For a cleanroom inspection robot, design the straight rod that touches the goods. One end is bonded 26 mm deep into a holder 25 mm square, which will be bored to suit; the tip must stand at least 400 mm beyond the holder. A sideways touch of 5 N may bend it by no more than 1 mm, and it should add little weight to the wrist. People reach past it, so the tip must not cut. 6,000 are needed each year.

Bending decides the diameter. I make the rod 470 mm long, which leaves 444 mm free. In aluminium a 16 mm bar bends by 5 N x 444³ / (3 x 69,000 x 3,217) = 0.66 mm. A 14 mm bar would bend 1.1 mm and miss the limit. Lying level, the rod also sags 0.12 mm under its own weight, which calibration can take out.

Steel would be about three times as stiff but also three times as heavy. The aluminium rod weighs about 0.26 kg.

16 mm is a stock size, so bright 6061 bar needs no turning along its length. It is only faced to length and chamfered: 0.5 mm at the end that enters the holder, 2 mm at the tip so that it has no sharp edge. Anodising gives it a hard surface that wipes clean.

CAD program (build123d, mm):

```python
"""Probe rod."""

from functools import cache
from math import hypot
from build123d import *

LEAD = 0.5  # lead-in chamfer
ROD_D, ROD_L = 16, 470


def half_section(*corners):
    """Half of a turned piece, from (radius, z) corners; a third number is the corner's chamfer."""
    points = []
    for before, (r, z, *cut), after in zip(corners[-1:] + corners[:-1], corners, corners[1:] + corners[:1]):
        for other in (before, after) if cut else ():
            run = hypot(other[0] - r, other[1] - z)
            points.append((r + (other[0] - r) * cut[0] / run, z + (other[1] - z) * cut[0] / run))
        points += [] if cut else [(r, z)]
    with BuildSketch(Plane.XZ) as section:
        Polygon(*points, align=None)
    return section.sketch


@cache
def make_probe_rod():
    with BuildPart() as rod:
        revolve(half_section((0, 0), (ROD_D / 2, 0, LEAD), (ROD_D / 2, ROD_L, 2), (0, ROD_L)), Axis.Z)
    return rod.part


result = make_probe_rod()
```
